- Holds the upright lift of a wafer robot on its host's flat vertical face. Load: 7.3 kg, or 72 N, plus 4.5 Nm from the moving parts (30 N, 150 mm from that face).
- Datum: the host's first M6 bolt. Two M5 bolts sit 13 mm lower, 35 and 58 mm to the right; another M6 sits 13 mm lower, 137 mm to the left.
- The lift's channel is 60 mm wide, centred 50 mm left, and starts 28 mm below the datum. M4 screws come through its floor in pairs 20 mm apart, 8 mm below, 102 and 212 mm above. Two 3 mm dowels on its centre line, 7 and 197 mm above, locate it.
- Leads are clipped along both its sides; on the left a sensor rail overhangs.
- The frame's earth lead is screwed on here.
- Mass: 1 kg at most. Clean air. 60 a year.

The bolts spread sideways and the channel rises above them, so the plate is a T. Its bar is 230 mm wide; its leg, 80 mm wide, ends 18 mm above the top pair of channel screws.

It is milled from 12 mm cast tooling plate, whose faces are used as bought. It weighs 26,900 mm² x 12 mm x 2.7 g/cm³ = 0.87 kg; steel would weigh 2.5 kg and break the limit. The thickness gives the M4 screws 9 mm of full thread.

- **Host holes:** the far M6 gets an upright slot, 18 x 6.6 mm, which takes up height errors between bolts 137 mm apart. The first M6 is counterbored 6.5 mm deep.
- **Dowels:** they are pressed in 190 mm apart and set the channel's line before its screws are tightened.
- **Clips:** the leg leaves 10 mm beside the channel. On the right, M3 threads go into its face; on the left the sensor rail is in the way, so they go into the edge.
- **Finish:** nickel, because anodising would insulate the earth screw.

CAD program (OpenSCAD, mm):

```openscad
// Base plate. A T whose bar bolts to the host and whose leg carries the lift.
// In the host -x is up and +y is to the right. The origin lies on the host's face,
// on the channel's centre line at its lower end; the datum bolt is at HOST_BOLT.

$fn = 96;

EPS = 0.01;
PITCH = [[2.5, 0.45], [3, 0.5], [4, 0.7], [5, 0.8], [6, 1.0]];
CLEARANCE = [[2.5, 2.9], [3, 3.4], [4, 4.5], [5, 5.5], [6, 6.6]];
COUNTERBORE = [[2.5, 5], [3, 6], [4, 8], [5, 9.5], [6, 11]];
DOWEL_D = 3;  // ISO 2338, pressed into one piece and sliding in the other
DOWEL_L = 8;
DOWEL_PRESS = 0.02;
LEAD_IN = 0.3;
DOWEL_DEPTH = DOWEL_L / 2 + 0.5;
BASE_T = 12;
THROUGH = BASE_T + EPS;
BAR_X = [-48, 2];
BAR_Y = [-110, 120];
TAIL_X = -28;
LEG_END = -258;
LEG_W = 80;
LEG_FILLET = 6;
HOST_X = -15;
HOST_HOLES_Y = [85, 108];
HOST_SLOT_Y = -87;
HOST_SLOT = [18, 6.6];
HOST_BOLT = [-28, 50];
HOST_BOLT_SINK = 6.5;
EARTH_SPOT = [-42, 54];
CLIP_SCREW_Y = 36.5;
SMALL_CLIPS_X = [-238, -101];
LARGE_CLIPS_X = [-238, -142];
EDGE_CLIP_SCREWS = [for (x = LARGE_CLIPS_X) [x, 8.5]];  // in the leg's edge, clear of the sensor rail
HOST_HOLES = [for (y = HOST_HOLES_Y) [HOST_X, y]];
CLIP_SCREWS = [for (x = SMALL_CLIPS_X) [x, CLIP_SCREW_Y]];
BODY_SCREWS = [for (x = [-20, -130, -240], y = [-10, 10]) [x, y]];
BODY_DOWELS = [for (x = [-35, -225]) [x, 0]];

// Places on the leg's left edge, with x and z given.
module on_y(y, spots) {
    for (p = spots) translate([p[0], y, p[1]]) rotate([90, 0, 0]) children();
}

module on_z(z, spots) {
    for (p = spots) translate([p[0], p[1], z]) children();
}

module hole(d, depth) {
    translate([0, 0, -depth]) cylinder(d = d, h = depth + EPS);
}

// Blind hole that ends in the point of a 118 degree drill.
module drilled(d, depth) {
    rotate_extrude()
        polygon([[0, -depth - d / 2 / tan(59)], [d / 2, -depth], [d / 2, EPS], [0, EPS]]);
}

// Blind thread, drilled three pitches deeper.
module tapped(m, depth) {
    pitch = lookup(m, PITCH);
    drilled(m - pitch, depth + 3 * pitch);
    hole(m, depth);
}

// Reamed bore for a dowel, with a lead-in.
module seat(d, depth) {
    rotate_extrude()
        polygon([[0, -depth], [d / 2, -depth], [d / 2, -LEAD_IN],
                 [d / 2 + LEAD_IN + EPS, EPS], [0, EPS]]);
}

// Blind reamed hole for half a dowel.
module dowel_hole(press = 0) {
    drilled(DOWEL_D - 0.2, DOWEL_DEPTH + 1);
    seat(DOWEL_D - press, DOWEL_DEPTH);
}

module counterbored(m, sink, depth) {
    hole(lookup(m, CLEARANCE), depth);
    hole(lookup(m, COUNTERBORE), sink);
}

module outline() {
    offset(r = -LEG_FILLET) offset(delta = LEG_FILLET)
        polygon([[BAR_X[1], BAR_Y[1]], [BAR_X[0], BAR_Y[1]], [BAR_X[0], LEG_W / 2],
                 [LEG_END, LEG_W / 2], [LEG_END, -LEG_W / 2],
                 [TAIL_X, -LEG_W / 2], [TAIL_X, BAR_Y[0]], [BAR_X[1], BAR_Y[0]]]);
}

module slot(size) {
    hull()
        for (side = [-1, 1])
            translate([side * (size[0] - size[1]) / 2, 0]) circle(d = size[1]);
}

difference() {
    linear_extrude(BASE_T) outline();
    translate([HOST_X, HOST_SLOT_Y, -EPS])
        linear_extrude(BASE_T + 2 * EPS) slot(HOST_SLOT);
    on_z(BASE_T, HOST_HOLES) hole(lookup(5, CLEARANCE), THROUGH);
    on_z(BASE_T, [HOST_BOLT]) counterbored(6, HOST_BOLT_SINK, THROUGH);
    on_z(BASE_T, concat(BODY_SCREWS, [EARTH_SPOT])) {
        hole(4, 9);
        hole(4 - lookup(4, PITCH), THROUGH);
    }
    on_z(BASE_T, CLIP_SCREWS) tapped(3, 7);
    on_y(-LEG_W / 2, EDGE_CLIP_SCREWS) tapped(3, 7);
    on_z(BASE_T, BODY_DOWELS) dowel_hole(DOWEL_PRESS);
}
```
